Please design the link between shoulder and elbow of a 175 kg robot arm; 300 a year.

Datum: the shoulder axis along y, z up the link. The elbow axis is at z = 1135. At both, a reducer's output face (236 across, 12 M16 on 180, one 10 mm dowel) bears at y = −143. The reducer's flange, 315 across, fills y = −58 to −30. Its case turns in the hub: it is 268 across from y = −134 to the flange, and the heads of its 16 M12 screws, on 293, reach back from the flange to y = −70. Grease passes the output face by three 10 mm openings on 164, one of them straight ahead. The M16 bolts come from the +y side. Each reducer peaks at 12,250 N m.

A gas strut pushes with up to 49 kN on a 50 mm pin at z = 735. The pin's seat is at y = −198 and the strut's centre at y = −250; its tube is 112 across. The pin goes 40 deep into the link, and an M16 screw through it holds it. The hub at the elbow may be 175 in radius.

The link lands on the turret at +90° (121 ahead of and 212 below the shoulder) and at −63° (65 behind, 240 below), both times on faces at y = −100 to −40. Two M10 buffers for the forearm sit 208 below the elbow, at y = −8, on seats 30 ahead of and 30 behind the link's axis.

Eight cables with plugs of up to 52 × 46 run inside, in and out at the back. Weld spatter, splashes.

A hose rail is screwed to the back with five M10, at y = −124 and z = 545, 595, 845, 900 and 955. At zero a 6 mm pin passes from the turret into the link, 184 above the shoulder, and a gauge takes a 6 mm hole 196 below the elbow.

One side carries everything, so the link bends and twists together. That calls for a closed hollow section, and at 300 a year a cored sand casting in ductile iron gives it in one piece. Walls are 16 mm. The back is straight and the front narrows to a waist, about 301 wide against 344 at the hubs. Between the hubs the inner face swells to y = −3, where neither joint needs the room.

The outer face lies at y = −188, 6 clear of the strut's tube. The joint bolts don't break through it: the M16 threads are blind, 28 deep, in the hub's 45 mm floor. Each hub has a 236 pilot bore 5 deep, and a radial slot for the dowel.

Two windows of 70 × 150 in the back let plugs and a hand through, and support the core in the mould. Near the elbow the core is bevelled, so that the inner wall runs into the hub and carries the buffer block. Both stop wedges are cast on.

CAD program (FreeCAD, mm):

```python
"""Lower arm."""

import math
import FreeCAD as App
import Part
from FreeCAD import Vector

ARM_LENGTH = 1135
STOCK = 4
DRAFT = 1.5
FIT = 0.04
LEAD = 0.8
PITCH = {5: 0.8, 10: 1.5, 16: 2}
POINT, JIG_POINT = (math.tan(math.radians(90 - angle / 2)) for angle in (140, 118))  # height of a drill's point, per mm of radius: on the mill, and in a jig


def polar(r, angle):
    return r * math.cos(math.radians(angle)), r * math.sin(math.radians(angle))


# The cycloidal reducer, measured from its output face
CARRIER, NOSE, FLANGE, FLANGE_TO = 236, 268, 315, 113
OUT_RING_D, OUT_RING_SIZE, OUT_RING_COUNT = 180, 16, 12
OUT_RING = [polar(OUT_RING_D / 2, (k + 0.5) * 360 / OUT_RING_COUNT) for k in range(OUT_RING_COUNT)]
OPENINGS = [polar(164 / 2, angle) for angle in (0, 120, 240)]  # where grease leaves the carrier beside the cranks
DOWEL, DOWEL_LENGTH = 10, 24

EYE_BEARING_BORE = 50
SLOT_RUN, SLOT_ROOM, ENTRY = 2, 0.5, 0.5  # how much longer than wide a dowel's slot is; the room under the dowel; the chamfer at the mouth of a slot or an open hole
ZERO_HOLE = (6, 10)  # diameter, depth. At zero the shoulder's hole is in line with the turret's, and takes a plain pin; the elbow's takes the mastering gauge
HUB_R = 170
CHEEK_FACE = -30
OUTPUT_2 = CHEEK_FACE - FLANGE_TO
ZERO_2_R = 184
ARM_R, ARM_WAIST, ARM_WALL = 172, (122, 800), 16
ARM_OUT, ARM_BEVEL, ARM_PARTING, ARM_IN, ARM_EDGE = -188, 36, -100, -40, 8
BELLY, BELLY_SPAN, BELLY_BEVEL, BACK_BEVEL = ((-3, 340), (-21, 835)), (185, 950), 31, 88  # the inner face swells between the hubs
ARM_WINDOWS = ((-ARM_R - 3, 410), (-ARM_R - 3, 720))
WINDOW_SIZE = (70, 150)
WINDOW_RIM = 14
RAIL_BOLTS = [(24, z) for z in (545, 595, 845, 900, 955)]  # from the parting, and along the arm
ELBOW_STOP, ELBOW_STOP_END = (30, -8, ARM_LENGTH - 208), 18
UPPER_PIN = 735
PIN_SEAT = -198
EYE_R = 62


def plane(origin, x_dir, z_dir):
    x, z = Vector(*x_dir), Vector(*z_dir)
    return App.Placement(Vector(*origin), App.Rotation(x, z.cross(x), z, "ZXY"))


def left(y, x=0, z=0):
    return plane((x, y, z), (1, 0, 0), (0, 1, 0))


def right(y, x=0, z=0):
    return plane((x, y, z), (1, 0, 0), (0, -1, 0))


def front(x, y=0, z=0):
    return plane((x, y, z), (0, 1, 0), (1, 0, 0))


def back(x, y=0, z=0):
    return plane((x, y, z), (0, 1, 0), (-1, 0, 0))


def facing(origin, normal):
    return App.Placement(Vector(*origin), App.Rotation(Vector(0, 0, 1), Vector(*normal)))


def shifted(at, x, y, z=0):
    """The plane, moved along its own axes."""
    return at * App.Placement(Vector(x, y, z), App.Rotation())


def offset(at, by):
    return shifted(at, 0, 0, by)


def normal_of(at):
    return at.Rotation.multVec(Vector(0, 0, 1))


def box(x0, x1, y0, y1, r=0):
    return [(x0, y0, r), (x1, y0, r), (x1, y1, r), (x0, y1, r)]


def oblong(w, h, r=0, x=0, y=0):
    return box(x - w / 2, x + w / 2, y - h / 2, y + h / 2, r)


def stadium(w, h):
    return oblong(w, h, min(w, h) / 2)


def flipped(points, sx=1, sy=-1):
    return [(sx * p[0], sy * p[1], *p[2:]) for p in points]


def corners(points):
    """Each corner with the ways to its neighbours, and its radius."""
    spots = [Vector(p[0], p[1], 0) for p in points]
    for k, (p, spot) in enumerate(zip(points, spots)):
        yield spot, (spots[k - 1] - spot).normalize(), (spots[(k + 1) % len(spots)] - spot).normalize(), p[2] if len(p) > 2 else 0


def inset(points, by):
    hand = math.copysign(1, sum(a[0] * b[1] - b[0] * a[1] for a, b in zip(points, [*points[1:], points[0]])))
    moved = []
    for spot, a, b, r in corners(points):
        turn = b.cross(a).z * hand
        p = spot + (a + b) * (by / turn)
        moved.append((p.x, p.y, max(r - math.copysign(1, turn) * by, 1) if r else 0))
    return moved


def outline(at, points):
    runs = []
    for spot, a, b, r in corners(points):
        half = a.getAngle(b) / 2
        runs.append((spot + a * (r / math.tan(half)), spot + (a + b).normalize() * (r / math.sin(half) - r), spot + b * (r / math.tan(half)), r))
    edges = []
    for (start, middle, end, r), after in zip(runs, [*runs[1:], runs[0]]):
        if r:
            edges.append(Part.Arc(start, middle, end).toShape())
        if (after[0] - end).Length > 1e-5:
            edges.append(Part.LineSegment(end, after[0]).toShape())
    return Part.Face(Part.Wire(edges)).transformed(at.toMatrix())


def lean(height, angle=DRAFT):
    return abs(height) * math.tan(math.radians(angle))


def drafted(low, parting, high, angle=DRAFT):
    """Levels (height, inset) of a wall that leans in both ways from the parting."""
    return [(z, lean(z - parting, angle)) for z in sorted({low, high} | ({parting} if low < parting < high else set()))]


def spin(at, points):
    """Revolves an outline of (radius, height) about the plane's normal."""
    upright = App.Placement(Vector(0, 0, 0), App.Rotation(Vector(1, 0, 0), 90))
    return outline(at * upright, points).revolve(at.Base, normal_of(at), 360)


def rod(at, d, low, high):
    return spin(at, box(0, d / 2, low, high))


def prism(at, points, low, high):
    return outline(offset(at, low), points).extrude(normal_of(at) * (high - low))


def blend(sections):
    return Part.makeLoft([outline(at, points).OuterWire for at, points in sections], True, True)


def edges_on(shape, at):
    """The edges that lie in a plane."""
    normal = normal_of(at)
    return [e for e in shape.Edges if abs((e.CenterOfMass - at.Base).dot(normal)) < 0.01]


def slab(at, points, levels, edges=(0, 0)):
    """An outline raised through its levels, with the lowest and the highest edge rounded."""
    body = blend([(offset(at, z), inset(points, by)) for z, by in levels])
    for (z, _), r in zip((levels[0], levels[-1]), edges):
        if r:
            body = body.makeFillet(r, edges_on(body, offset(at, z)))
    return body


def blended(body, feature, r):
    """Adds a feature, with a fillet where it meets the body."""
    joined = body.fuse(feature)
    old = Part.Compound(body.Edges + feature.Edges)
    meeting = []
    for e in joined.Edges:
        middle = e.valueAt((e.FirstParameter + e.LastParameter) / 2)
        if old.distToShape(Part.Vertex(middle))[0] > 0.01:
            meeting.append(e)
    return joined.makeFillet(r, meeting)


def arrow(at, side, size=24):
    """A raised arrowhead; a pair of them gives an axis's sense."""
    return slab(at, [(-size / 3, -side * size / 2), (size / 3, -side * size / 2), (0, side * size / 2)], [(-3, -2.5), (2.5, 0)])


def seat(at, d, height=STOCK, lead=0):
    """A round recess, cut down to its plane. lead: its chamfer."""
    r = d / 2
    wall = [(r, height - lead), (r + lead, height)] if lead else [(r, height)]
    return [spin(at, [(0, 0), (r, 0), *wall, (0, height)])]


def slot(at, dowel):
    """Takes the dowel beside a pilot. It runs along its plane's x, toward the pilot, so that the pilot alone centres the two pieces and the dowel only clocks them."""
    width = dowel + FIT
    depth = DOWEL_LENGTH / 2 + SLOT_ROOM
    points = stadium(width + SLOT_RUN, width)
    return [prism(at, points, -depth, -ENTRY), blend([(offset(at, -ENTRY), points), (at, inset(points, -ENTRY))])]


def holes(at, points, kind, d, depth, blind=True, cone=0, jig=False):
    """Holes under a plane: "drill", "tap" or "ream". cone: a countersink; jig: drilled in a jig."""
    drill, drill_depth = d, depth
    if kind == "tap":
        drill, drill_depth = round(d - PITCH[d], 1), depth + 2 * PITCH[d]
    elif kind == "ream":
        drill, drill_depth = d - (0.1 if jig else 0.2), depth + (0 if jig else 2)
    r, pilot = d / 2, drill / 2
    over = 0.5 if jig else 0
    mouth = [(r, over)]
    if cone:
        mouth = [(cone / 2 + over, over), (r, r - cone / 2)]
    floor = [(0, -depth)]
    if blind:
        floor = [(pilot, -z) for z in sorted({depth, drill_depth}) if pilot < r] + [(0, -drill_depth - (JIG_POINT if jig else POINT) * pilot)]
    profile = [(0, over), *mouth, (r, -depth), *floor]
    return [spin(shifted(at, *p), profile) for p in points]


def zero_hole(at):
    return holes(at, [(0, 0)], "ream", *ZERO_HOLE, cone=ZERO_HOLE[0] + 2 * ENTRY, jig=True)


def port_cuts(port, depth, d, plug=10):
    return holes(port, [(0, 0)], "drill", d, depth, jig=True) + holes(port, [(0, 0)], "tap", plug, 1.5 * plug, jig=True)


def rim_port(face, angle, radius, depth, slope=0):
    """A grease port in a link's rim, so deep under the face that bears a reducer's carrier."""
    out = face.Rotation.multVec(Vector(*polar(1, angle), 0))
    return facing(face.Base + out * radius - normal_of(face) * depth, out + normal_of(face) * lean(1, slope))


def way_cuts(face, port, d):
    """From such a port to the nearest of the carrier's openings. The reducer's other port is in the turret or the forearm, behind its tail, so that new grease drives the old out through the gears."""
    mouth = face.inverse().multVec(port.Base)
    opening = min(OPENINGS, key=lambda p: math.dist(p, (mouth.x, mouth.y)))
    length = math.dist(opening, (mouth.x, mouth.y)) / normal_of(port).cross(normal_of(face)).Length
    depth = -face.inverse().multVec(offset(port, -length).Base).z
    return port_cuts(port, round(length + d / 2), d) + holes(face, [opening], "drill", d, round(depth + d / 2 + 1))


def pin_cuts(x, z):
    at = right(PIN_SEAT, x, z)
    return seat(at, 2 * EYE_R + 10) + seat(offset(at, -42), EYE_BEARING_BORE, 42, LEAD) + holes(offset(at, -42), [(0, 0)], "tap", 16, 28)


def arm_outline():
    """Two hubs, joined by a straight back and by a front that has a waist."""
    waist, z = ARM_WAIST
    reach = lambda run: ARM_R * math.tan((math.pi / 2 + math.atan2(run, waist) - math.acos(ARM_R / math.hypot(run, waist))) / 2)
    half = [(reach(z), -ARM_R, ARM_R), (waist, z, 1500), (reach(ARM_LENGTH - z), ARM_LENGTH + ARM_R, ARM_R)]
    return flipped([*half, (-ARM_R, ARM_LENGTH + ARM_R, ARM_R), (-ARM_R, -ARM_R, ARM_R)])


ARM_BACK = plane((-ARM_R, ARM_PARTING, 0), (*polar(1, DRAFT - 90), 0), (*polar(1, 180 + DRAFT), 0))
ARM_COVER_OUTLINE = inset(stadium(*WINDOW_SIZE), -WINDOW_RIM)
ARM_COVER_SCREWS = [p for side in (-1, 1) for p in ((side * (WINDOW_SIZE[0] + WINDOW_RIM) / 2, 0), (0, side * (WINDOW_SIZE[1] + WINDOW_RIM) / 2))]
ARM_PORTS = [rim_port(left(OUTPUT_2, 0, z), angle, ARM_R, 1, 10) for z, angle in ((0, 120), (ARM_LENGTH, 240))]
BELLY_WAY = (Vector(0, *BELLY[1]) - Vector(0, *BELLY[0])).normalize()
BELLY_FACE = plane((0, BELLY[0][0] - BELLY[0][1] * BELLY_WAY.y / BELLY_WAY.z, 0), (1, 0, 0), BELLY_WAY.cross(Vector(1, 0, 0)))


def arm_body(wall=0):
    levels = [(left(ARM_OUT + wall), ARM_BEVEL + 0.4 * wall), (left(ARM_OUT + 37 + 0.4 * wall), lean(ARM_PARTING - ARM_OUT - 37) + wall), (left(ARM_PARTING), wall),
              (offset(BELLY_FACE, -BELLY_BEVEL - 0.4 * wall), 2.4 + wall), (offset(BELLY_FACE, -wall), BELLY_BEVEL + 0.4 * wall)]
    body = blend([(at, inset(arm_outline(), by)) for at, by in levels])
    if not wall:
        body = body.makeFillet(ARM_EDGE, [e for at, _ in levels[:2] + levels[3:] for e in edges_on(body, at)])
    across = plane(offset(BELLY_FACE, -wall).Base, (1, 0, 0), BELLY_WAY)
    body = body.cut(prism(across, [(BACK_BEVEL - ARM_R + 10, 4), (-ARM_R - 10, 4), (-ARM_R - 10, -BELLY_BEVEL - 8)], 0, ARM_LENGTH + ARM_R))
    for end, (y, z), far in zip(BELLY_SPAN, BELLY, (-300, ARM_LENGTH + 300)):
        ramp = [(ARM_IN - wall, far), (ARM_IN - wall, end), (2 * y - ARM_IN - wall, 2 * z - end), (60, 2 * z - end), (60, far)]
        body = body.cut(prism(front(0), ramp, -ARM_R - 20, ARM_R + 20))
    return body


def lower_arm_skin():
    part = arm_body()
    part = part.fuse(spin(left(0), [(0, ARM_IN - 10), (HUB_R - 1.4, ARM_IN - 10), (HUB_R - 2, CHEEK_FACE + 1), (0, CHEEK_FACE + 1)]))
    stop_wedge = slab(left(0), flipped([(152, 84), (204, 120, 5), (204, 136, 5), (142, 176)]), drafted(-132, ARM_PARTING + 0.5, -62, 3), (4, 4))
    part = blended(part, stop_wedge, 4)
    # rear wedge, which lands on the turret's nose at -63 degrees
    part = part.fuse(slab(left(0), flipped([(-126, -113), (-243, -51, 5), (-236, -34, 5), (-160, 44)]), drafted(-132, ARM_PARTING, -62, 3), (4, 4)))
    pin_boss = spin(right(0, 0, UPPER_PIN), [(0, 150), (EYE_R + 2, 150), (EYE_R - 2, STOCK - PIN_SEAT), (0, STOCK - PIN_SEAT)])
    part = blended(part, pin_boss, 4)
    part = part.cut(spin(right(PIN_SEAT, 0, UPPER_PIN), [(0, -38), (19, -38, 4), (21, 2 * STOCK), (0, 2 * STOCK)]))
    elbow_stop = slab(left(0, 0, ELBOW_STOP[2]), oblong(2 * ELBOW_STOP[0] + 2, 50, 6), drafted(ARM_IN - 6, ARM_IN - 6, ELBOW_STOP_END), (0, 4))
    part = part.fuse(elbow_stop)
    zero_pad = slab(left(0, 0, ZERO_2_R + 9), oblong(64, 32, 4), drafted(ARM_IN - 6, ARM_IN - 6, CHEEK_FACE + 2, 3))  # pad for the zero hole
    part = blended(part, zero_pad, 4)
    ramp = Vector(0, *BELLY[0]) - Vector(0, ARM_IN, BELLY_SPAN[0])
    for side in (-1, 1):
        part = part.fuse(arrow(plane(Vector(side * 40, ARM_IN, BELLY_SPAN[0]) + ramp * 0.5, ramp, ramp.cross(Vector(1, 0, 0))), side))
    for x, z in ARM_WINDOWS:
        part = part.fuse(slab(back(x, ARM_PARTING, z), ARM_COVER_OUTLINE, [(-14, -2), (0, 0)]))
    return part


def lower_arm_room():
    part = arm_body(ARM_WALL)
    for z, way in ((0, -1), (ARM_LENGTH, 1)):
        part = part.cut(rod(left(0, 0, z), 2 * ARM_R + 8, -200, 0))
        part = part.cut(prism(left(0, 0, z), oblong(400, 300, 0, 0, -way * 30), -200, 0))
    # The core is bevelled behind the elbow's milled rim, so that the inner wall runs into the hub and carries the stop
    part = part.cut(spin(left(ARM_RIMS[1] - RIM_BEVEL, 0, ARM_LENGTH), [(0, 0), (ARM_R + 4, 0), (ARM_R + 4 + 2 * RIM_BEVEL, 2 * RIM_BEVEL), (0, 2 * RIM_BEVEL)]))
    part = part.cut(spin(left(0, 0, UPPER_PIN), [(0, -180), (52, -180), (40, -112, 10), (0, -112)]))
    for x, z in ARM_WINDOWS:
        part = part.fuse(prism(back(x, ARM_PARTING, z), stadium(*WINDOW_SIZE), -50, 15))
    for z in (0, ARM_LENGTH):
        r = NOSE / 2 + 4
        part = part.fuse(spin(left(0, 0, z), [(0, OUTPUT_2 + 5), (r, OUTPUT_2 + 5, 5), (r + 2, -77 + 2 * STOCK), (FLANGE / 2 - 2, -77 + 2 * STOCK), (FLANGE / 2 - 1, 0), (0, 0)]))
    return part


ARM_HOLES = [(-72, 260), (-72, 560), (-72, 800)]  # they hold the arm on the mill, and are plugged flush


def arm_mouths():
    """The ends of those holes: in the outer face, and in the inner face's ramp and belly."""
    for x, z in ARM_HOLES:
        (y0, z0), (y1, z1) = ((ARM_IN, BELLY_SPAN[0]), BELLY[0]) if z < BELLY[0][1] else BELLY
        yield right(ARM_OUT, x, z)
        yield left(round(y0 + (y1 - y0) * (z - z0) / (z1 - z0)), x, z)


ARM_RIMS, RIM_BEVEL = (CHEEK_FACE - 3, CHEEK_FACE - 28), 1.5 * ARM_WALL


def lower_arm_cuts():
    cuts = []
    for z, rim, port in zip((0, ARM_LENGTH), ARM_RIMS, ARM_PORTS):
        face = left(OUTPUT_2, 0, z)
        cuts += seat(left(rim, 0, z), 2 * ARM_R + 8, CHEEK_FACE + 1 - rim)  # rim
        cuts += seat(left(-73, 0, z), FLANGE + 4, rim + 73)  # room for the reducer's flange
        cuts += seat(face, CARRIER, 5, LEAD)  # pilot bore for the carrier
        cuts += holes(face, OUT_RING, "tap", OUT_RING_SIZE, 28)  # through bolts
        cuts += slot(shifted(face, -OUT_RING_D / 2, 0), DOWEL)
        cuts += way_cuts(face, port, 8.5)
    cuts += pin_cuts(0, UPPER_PIN)
    for at in arm_mouths():
        cuts += holes(offset(at, 2), [(0, 0)], "tap", 10, ARM_WALL + 6, False, jig=True)  # clamping hole
    cuts += holes(ARM_BACK, RAIL_BOLTS, "tap", 10, ARM_WALL + 2, False, jig=True)  # rail screws
    for x, z in ARM_WINDOWS:
        cuts += holes(back(x, ARM_PARTING, z), ARM_COVER_SCREWS, "tap", 5, 10, jig=True)  # cover screws
    cuts += zero_hole(left(CHEEK_FACE + 2, 0, ZERO_2_R))
    cuts += zero_hole(left(ELBOW_STOP_END, 0, ELBOW_STOP[2] + 12))
    for at in ELBOW_PADS:
        cuts += holes(at, [(0, 0)], "tap", 10, 18, jig=True)  # buffer
    return cuts


ELBOW_PADS = [facing((side * ELBOW_STOP[0], *ELBOW_STOP[1:]), (*polar(1, 90 - side * (90 - DRAFT)), 0)) for side in (1, -1)]
skin = lower_arm_skin()
room = lower_arm_room()
cuts = lower_arm_cuts()

result = skin.cut(room).cut(cuts).removeSplitter()
Part.show(result)
```
